- Cabinet for a bench robot's electronics, standing on its base plate (z = 0) between four posts. It is served from behind.
- Free room: x = ±130 (±92.5 between the rear posts), y = -80 to 92 (y backward), z up to 365.
- Base threads: M4 at x = ±99, y = -38 and 46.
- Front wall carries a 150 x 70 mm power board (M2.5, 140 x 60 mm pattern, centred at z = 125) and a 160 mm top-hat rail (M4 at x = ±70, z = 230) with units 115 deep.
- A tray 150 mm wide slides in from behind with the computer, 75 high in all.
- Five 22 mm panel fittings, heads up to 30 mm across, at the back.
- Fan 80 x 80 x 25 mm, holes 71.5 apart; 90 W to remove.
- Three cable bundles leave upward, to the arms and head.
- 20 a year.

Access from behind decides the form: front wall, two sides and roof, with the back open over its full width. I cut it as one blank of 1.5 mm 5052-H32, which folds well, and bend it six times. Small reliefs keep the bends from tearing where they meet.

Without its feet it measures 176 x 160 x 345 mm, so the whole open back can be reached through the gap between the rear posts. The sides turn out into feet over the M4 threads. The roof turns down at the back into a 55 mm strip for the five fittings, at 33 mm pitch, so they stay wired when the door is off. Below it the doorway is 290 mm high.

Air enters through ten slots in each side, level with the computer, and leaves by the fan under the roof. At 30 m³/h, 90 W warm it by 9 K. The roof's slots are 4 mm wide, too narrow for a finger. Holes for six clinch nuts take the door's screws.

CAD program (CadQuery, mm):

```python
"""Control box. From one blank: the front wall, two sides with feet, and the roof with a strip for the fittings. z = 0 is the base plate."""

import math
import cadquery as cq

BOX_X, BOX_Y, BOX_H, BOX_T, BOX_RELIEF, BOX_SEAM = 88, (-76, 84), 345, 1.5, 4, 0.4  # upright and open at the back; heights count from the base plate
BOX_FOOT, BOX_FOOT_Y = 18, (-50, 58)
BOX_SCREWS = [(x, y) for x in (-99, 99) for y in (-38, 46)]
GROMMETS, GROMMET_HOLE = [(-70, 0), (70, 0), (0, 38)], 20
FITTING_PITCH, FITTING_Z, PANEL_HOLE = 33, 322, 22.3  # a row of 22 mm fittings in the strip above the door
FITTINGS = {name: (k * FITTING_PITCH, FITTING_Z) for k, name in enumerate(("Supply inlet", "Main switch", "USB socket", "Network socket", "Pendant socket"), -2)}
DOORWAY_H = 290
CLINCH_HOLE = 5.4
DOOR_TOP_SCREWS, DOOR_SIDE_SCREWS = [(x, 297) for x in (-50, 50)], [(71, z) for z in (40, 250)]  # as (x, z) and (y, z)
DIN_RAIL_Z = 230
DIN_SCREWS = (-70, 70)
VENTS, VENT_SIZE = [(y, 55) for y in range(-56, 53, 12)], (4, 60)  # air comes in beside the computer and leaves through the fan in the roof; 30 m3/h take 90 W away with a rise of 9 K
FAN_BORE = 76
FAN_HOLES = 71.5
FAN_Y = -24
GRILLE_PITCH = 6.5
POWER_BOARD_Z = 125
POWER_BOARD_HOLES = [(x, y) for x in (-70, 70) for y in (-30, 30)]
CLEARANCE = {2: 2.4, 2.5: 2.9, 3: 3.4, 4: 4.5, 5: 5.5, 6: 6.6, 8: 9}

t, (front, rear), eaves = BOX_T, BOX_Y, BOX_H - BOX_RELIEF

# The front wall and the sides: a U of sheet, seen from above
channel = (
    cq.Workplane("XY", origin=(0, 0, BOX_RELIEF))
    .polyline([
        (-BOX_X, rear - t), (-BOX_X, front), (BOX_X, front), (BOX_X, rear - t),
        (BOX_X - t, rear - t), (BOX_X - t, front + t), (t - BOX_X, front + t), (t - BOX_X, rear - t),
    ])
    .close()
    .extrude(eaves - BOX_RELIEF)
)
channel = channel.edges("|Z").edges(">>Y[1]").fillet(t)
channel = channel.edges("|Z").edges("<Y").fillet(2 * t)

# The roof, with the strip for the fittings
roof = (
    cq.Workplane("YZ")
    .polyline([
        (front, eaves), (front, BOX_H), (rear, BOX_H), (rear, DOORWAY_H),
        (rear - t, DOORWAY_H), (rear - t, BOX_H - t), (front + t, BOX_H - t), (front + t, eaves),
    ])
    .close()
    .extrude(BOX_X - t - BOX_SEAM, both=True)
)
roof = roof.edges("|X").edges(">>Z[-2]").fillet(t)
roof = roof.edges("|X").edges(">Z").fillet(2 * t)

# Reliefs at the front corners, and the tops of the sides beside the roof
reliefs = (
    cq.Workplane("XY", origin=(0, 0, eaves))
    .pushPoints([(-BOX_X, front), (BOX_X, front)])
    .rect(2 * BOX_RELIEF, 2 * BOX_RELIEF)
    .extrude(BOX_RELIEF)
)
side_y = (front + BOX_RELIEF, rear - t)
side_tops = (
    cq.Workplane("XY", origin=(0, sum(side_y) / 2, eaves))
    .pushPoints([(t / 2 - BOX_X, 0), (BOX_X - t / 2, 0)])
    .rect(t, side_y[1] - side_y[0])
    .extrude(BOX_RELIEF)
)

foot = (
    cq.Workplane("XZ", origin=(0, BOX_FOOT_Y[1], 0))
    .moveTo(BOX_X + BOX_FOOT, 0)
    .lineTo(BOX_X + t, 0)
    .tangentArcPoint((BOX_X - t, 2 * t), relative=False)
    .lineTo(BOX_X - t, BOX_RELIEF)
    .lineTo(BOX_X, BOX_RELIEF)
    .lineTo(BOX_X, 2 * t)
    .tangentArcPoint((BOX_X + t, t), relative=False)
    .lineTo(BOX_X + BOX_FOOT, t)
    .close()
    .extrude(BOX_FOOT_Y[1] - BOX_FOOT_Y[0])
)

box = channel.union(roof.cut(reliefs)).union(side_tops).union(foot).union(foot.mirror("YZ"))

# Vents in both sides
box = box.cut(
    cq.Workplane("YZ").pushPoints(VENTS).slot2D(VENT_SIZE[1], VENT_SIZE[0], 90).extrude(BOX_X, both=True)
)

# Slots over the fan, too narrow for a finger
for x in (k * GRILLE_PITCH for k in range(-5, 6)):
    box = box.cut(
        cq.Workplane("XY", origin=(x, FAN_Y, BOX_H))
        .slot2D(2 * math.sqrt((FAN_BORE / 2) ** 2 - x ** 2), VENT_SIZE[0], 90)
        .extrude(-t)
    )


def drill(plane, origin, places, d, depth, both=False):
    """Round cutters at places on a plane."""
    return cq.Workplane(plane, origin=origin).pushPoints(places).circle(d / 2).extrude(depth, both=both)


# Screws for the feet, the rail, the power board and the fan; the door's clinch nuts; grommets; fittings
fan_places = [(x * FAN_HOLES / 2, FAN_Y + y * FAN_HOLES / 2) for x in (-1, 1) for y in (-1, 1)]
box = (
    box.cut(drill("XY", (0, 0, 0), BOX_SCREWS, CLEARANCE[4], t))
    .cut(drill("XZ", (0, front, DIN_RAIL_Z), [(x, 0) for x in DIN_SCREWS], CLEARANCE[4], -t))
    .cut(drill("XZ", (0, front, POWER_BOARD_Z), POWER_BOARD_HOLES, CLEARANCE[2.5], -t))
    .cut(drill("XY", (0, 0, BOX_H), fan_places, CLEARANCE[4], -t))
    .cut(drill("XZ", (0, rear, 0), DOOR_TOP_SCREWS, CLINCH_HOLE, t))
    .cut(drill("YZ", (0, 0, 0), DOOR_SIDE_SCREWS, CLINCH_HOLE, BOX_X, both=True))
    .cut(drill("XY", (0, 0, BOX_H), GROMMETS, GROMMET_HOLE, -t))
    .cut(drill("XZ", (0, rear, 0), list(FITTINGS.values()), PANEL_HOLE, t))
)

result = box
```
